- Joins a motor shaft to the flat steel yoke that carries two stirring magnets.
- Heights are from the face of the motor's boss, upwards.
- Shaft: 3.17 mm, ending at 11.5 mm, with a flat 1.2 mm from the axis over its top 10 mm.
- Yoke: 1.5 mm thick, centre hole 6.1 mm, underside at 7.8 mm. It must run true and never come loose.
- The magnets on top of the yoke leave a gap 8 mm wide at the axis.
- Below the yoke, stay within 9 mm of the axis, clear of screw heads. Leave at least 0.5 mm above the boss.
- Torque up to 10 N mm running and about 100 N mm if the motor stalls, up to 2,300 rpm, indoors, warm from a hot plate above.
- Yearly need: 4,000.

Running true matters most here, so bore, shoulder and spigot are turned on one axis. Mild steel S235 turns well and is soft enough to stake, which fixes the yoke without a nut in the narrow space between the magnets.

The body is 10 mm across and 7 mm high. With the yoke's underside at 7.8 mm, that leaves 0.8 mm over the motor's boss. The bore is 3.2 mm on the 3.17 mm shaft.

A 6 mm spigot fills the yoke's 6.1 mm hole. Its end is staked out to 7.5 mm, which grips the yoke and still passes in the 8 mm gap between the magnets.

An M3 set screw enters from one side, 3.5 mm up the body, and bears on the shaft's flat. The wall there is 3.4 mm thick, enough thread for the 100 N mm of a stalled motor, which is about 100 N at the edge of the screw's 2 mm tip.

The part in CadQuery (millimetres):

```python
"""Hub, drawn as staked over the yoke. It is turned with a plain 6 mm spigot, 2.57 mm long.

z = 0 is the hub's underside, 0.8 mm above the motor's boss.
"""

import cadquery as cq

HUB_D = 10
HUB_H = 7
HUB_BORE = 3.2
SET_SCREW_Z = 3.5
SPIGOT_D, STAKE_D, STAKE_H = 6, 7.5, 0.6
YOKE_T = 1.5

r, bore, spigot, top = HUB_D / 2, HUB_BORE / 2, SPIGOT_D / 2, HUB_H + YOKE_T
head = [(spigot, top), (STAKE_D / 2, top), (STAKE_D / 2, top + STAKE_H), (bore, top + STAKE_H)]

part = (
    cq.Workplane("XZ")
    .polyline([(bore, 0), (r, 0), (r, HUB_H), (spigot, HUB_H), *head])
    .close()
    .revolve(360, (0, 0, 0), (0, 1, 0))
)
set_screw = cq.Workplane("XZ").center(0, SET_SCREW_Z).circle(1.5).extrude(r)  # M3

result = part.cut(set_screw)
```
